First segment of a robot finger, next to the knuckle. A robot has eight, so 800 a year.

Put the datum on the knuckle pin's axis, y along the pin, x to the finger's back, z up, with the straight finger pointing down; mm.

- **Knuckle and next segment:** each enters with a tongue 8 wide, at z = 0 and z = −35. Their 2 mm pins, 18 long, turn freely in the tongues. Both joints bend 80°.
- **Servo rod:** 4 in diameter, with a 2 mm cross pin fixed in its end, at x = 9, z = 7.55. It pushes and pulls with up to 130 N.
- **Coupling link:** 1.5 thick, running down the middle from x = −4.6, z = 3.9 to x = 4.6, z = −31.1. Its 2 mm pins, 8 long, are put in sideways through this segment.
- **Neighbouring fingers:** 22 apart, centre to centre.

When hooked under a load, each finger carries about 18 N.

Tongues enter at both ends and a link crosses diagonally between them, so the segment becomes two cheeks joined by two short bridges. I print it in PA12 powder, which forms the hollow middle directly, and dye it black.

At 19 mm wide it leaves 3 mm between fingers. The slot is 8.5 mm, so each cheek is 5.25 mm thick. The bridges lie outside the link's path: one 8 mm long on the palm side, one 16 mm long on the back.

Each cheek extends as a lever to the servo rod's pin. The 18 mm pin sits 4.75 mm deep in each, so at 130 N it presses on the nylon with 130 / (2 × 2 × 4.75) = 7 MPa. That pin turns in this part, so its hole is reamed to 2.05 mm. The two joint pins turn in the tongues instead and are bonded here, in 2.2 mm holes.

Holes of 3.4 and 2.4 mm through the cheeks let the link's pins in.

The part in FreeCAD (millimetres):

```python
"""Proximal phalanx. About the knuckle; the servo's rod is pinned to its lever."""

import math
import FreeCAD as App
import Part
from FreeCAD import Vector


def polar(r, angle):
    return r * math.cos(math.radians(angle)), r * math.sin(math.radians(angle))


def prism(points, half):
    """An outline of (x, z) corners extruded to both sides of the XZ plane."""
    corners = [Vector(x, -half, z) for x, z in points]
    face = Part.Face(Part.makePolygon(corners + corners[:1]))
    return face.extrude(Vector(0, 2 * half, 0))


FINGER_W = 19
TONGUE_W = 8
PLAY = 0.25
PROXIMAL = 35
FINGER_BEND, CRANK, LEVER = 80, 6, 9  # each joint's travel; the coupling link's cranks; the servo rod's offset
LINK_PALM = polar(CRANK, 180 - FINGER_BEND / 2)  # from the knuckle
LINK_MIDDLE = polar(CRANK, FINGER_BEND / 2)
ROD_PIN = (LEVER, LEVER * math.tan(math.radians(FINGER_BEND / 2)))
PIN_D = 2
PIN_SEAT = PIN_D + 0.2
PIN_FREE = PIN_D + 0.03


def pin_hole(at, d, half):
    return Part.makeCylinder(d / 2, 2 * half, Vector(at[0], -half, at[1]), Vector(0, 1, 0))


reach = math.hypot(*ROD_PIN)
side = FINGER_W / 2

knuckle = Part.makeCylinder(6.5, FINGER_W, Vector(0, side, 0), Vector(0, -1, 0))
joint = Part.makeCylinder(6.5, FINGER_W, Vector(0, -side, -PROXIMAL), Vector(0, 1, 0))
bone = prism([(6.4, 0), (-6.4, 0), (-9, -13), (-9, 11 - PROXIMAL), (-6.4, -PROXIMAL), (6.4, -PROXIMAL), (8, 8 - PROXIMAL), (8, -6)], side)

# the lever, drawn along x and then raised to the rod's pin
r = 6.4 / 2
a, b = Vector(0, -side, -r), Vector(reach, -side, -r)
c, d = Vector(reach, -side, r), Vector(0, -side, r)
lever_wire = Part.Wire([
    Part.LineSegment(a, b).toShape(),
    Part.Arc(b, Vector(reach + r, -side, 0), c).toShape(),
    Part.LineSegment(c, d).toShape(),
    Part.LineSegment(d, a).toShape(),
])
lever = Part.Face(lever_wire).extrude(Vector(0, FINGER_W, 0))
lever.rotate(Vector(0, 0, 0), Vector(0, 1, 0), -FINGER_BEND / 2)

phalanx = bone.multiFuse([knuckle, joint, lever]).removeSplitter()
phalanx = phalanx.cut(pin_hole(ROD_PIN, PIN_FREE, FINGER_W))
phalanx = phalanx.cut(prism(
    [(20, 20), (-20, 20), (-20, -14), (-5.5, -14), (-5.5, 13 - PROXIMAL), (-20, 13 - PROXIMAL), (-20, -50), (20, -50), (20, 10 - PROXIMAL), (5.5, 10 - PROXIMAL), (5.5, -9), (20, -9)],
    TONGUE_W / 2 + PLAY))
for z in (0, -PROXIMAL):
    phalanx = phalanx.cut(pin_hole((0, z), PIN_SEAT, FINGER_W))
phalanx = phalanx.cut(pin_hole(LINK_PALM, 3.4, FINGER_W))  # the link's pins go in through these
phalanx = phalanx.cut(pin_hole((LINK_MIDDLE[0], LINK_MIDDLE[1] - PROXIMAL), 2.4, FINGER_W))

result = phalanx.removeSplitter()
Part.show(result)
```
